The plate under the jack's saddle is 6 mm steel and spans 150 mm between two legs. It sags under load, so it needs a stiffener across its rear part.

Datum is the saddle pin's axis, 20 mm thick, and the jack's mid-plane. The plate's underside is 21 mm above it and ends 35 mm behind it; the bends into the legs have an 8 mm inside radius. The stiffener can sit anywhere from 15 to 35 mm behind the pin.

The lifting arm's two cheeks swing below, between 66.5 and 74.5 mm from the mid-plane. With the arm down they rise to 10 mm under the plate at 30 mm behind the pin, and to 8.5 mm under it at 35 mm. Between the cheeks there is room down to 15 mm below the datum.

With the car centred, the stiffener carries about 18 kN, which the rigid saddle puts on it 27 mm either side of the middle. We build 2,000 jacks a year, with one each.

Depth is what stiffens, and there is depth only between the cheeks. So the rib is deep in the middle and thin at its ends: 28 mm, then 8.2 mm where it reaches over the cheeks. It sits 20 to 30 mm behind the pin, which leaves about 1.8 mm above them; at the plate's rear edge only 0.3 mm would be left.

I cut it by laser from 10 mm S355. Each side carries 9 kN at 48 mm from the leg, or 432 N·m. On 10 x 28 mm alone that is 330 MPa, below yield. The thin ends, 11 mm from the leg, need the plate welded on top: with a 10 mm strip of it they are 14.2 mm deep and see about 295 MPa.

The deep part widens upward to meet the thin ends, with rounded corners of 10 and 6 mm so that the step isn't a notch. At the height of the cheeks' tops it stays about 3 mm inside them. The upper corners have an 8 mm radius to sit in the plate's bends, and the rib fills the full 150 mm, so it can be welded to plate and legs.

The part in OpenSCAD (millimetres):

```openscad
// Saddle rib. Only its thin ends reach over the arm's cheeks.
//
// x = 0 is the mid-plane and y = 0 the plate's underside, 21 mm above the pin's axis.
// z runs forward from 30 mm behind the pin.

$fn = 96;

GAP = 0.5;  // between plates that pass each other
BEND_R = 8;  // inside
CHEEK_Y = 66.5;
CHEEK_T = 8;
BASE_Y = CHEEK_Y + CHEEK_T + GAP;
RIB_H = 28;
WEB_T = 10;

function xy(c) = [c[0], c[1]];
function unit(v) = v / norm(v);

// Points of the arc that rounds corner p between its neighbours a and b.
function arc(a, p, b, radius) =
    let (
        u = unit(a - p),
        v = unit(b - p),
        half = acos(u * v) / 2,
        centre = p + unit(u + v) * radius / sin(half),
        from = p + u * radius / tan(half) - centre,
        start = atan2(from[1], from[0]),
        turn = sign(cross(p - a, b - p)) * (180 - 2 * half),
        steps = ceil($fn * abs(turn) / 360)
    )
    [for (k = [0 : steps])
        let (angle = start + turn * k / steps)
        centre + radius * [cos(angle), sin(angle)]];

// A profile of corners [x, y], or [x, y, radius] where one is rounded.
module outline(corners) {
    n = len(corners);
    polygon([
        for (i = [0 : n - 1])
            let (c = corners[i])
            each len(c) > 2
                ? arc(xy(corners[(i + n - 1) % n]), xy(c), xy(corners[(i + 1) % n]), c[2])
                : [c]
    ]);
}

end = -BEND_R - 0.2;

module rib() {
    linear_extrude(WEB_T)
        for (side = [0, 1])
            mirror([side, 0])
                outline([
                    [0, -RIB_H],
                    [CHEEK_Y - 12, -RIB_H, 10],
                    [CHEEK_Y - 2.5, end, 6],
                    [BASE_Y, end],
                    [BASE_Y, 0, BEND_R],
                    [0, 0],
                ]);
}

rib();
```
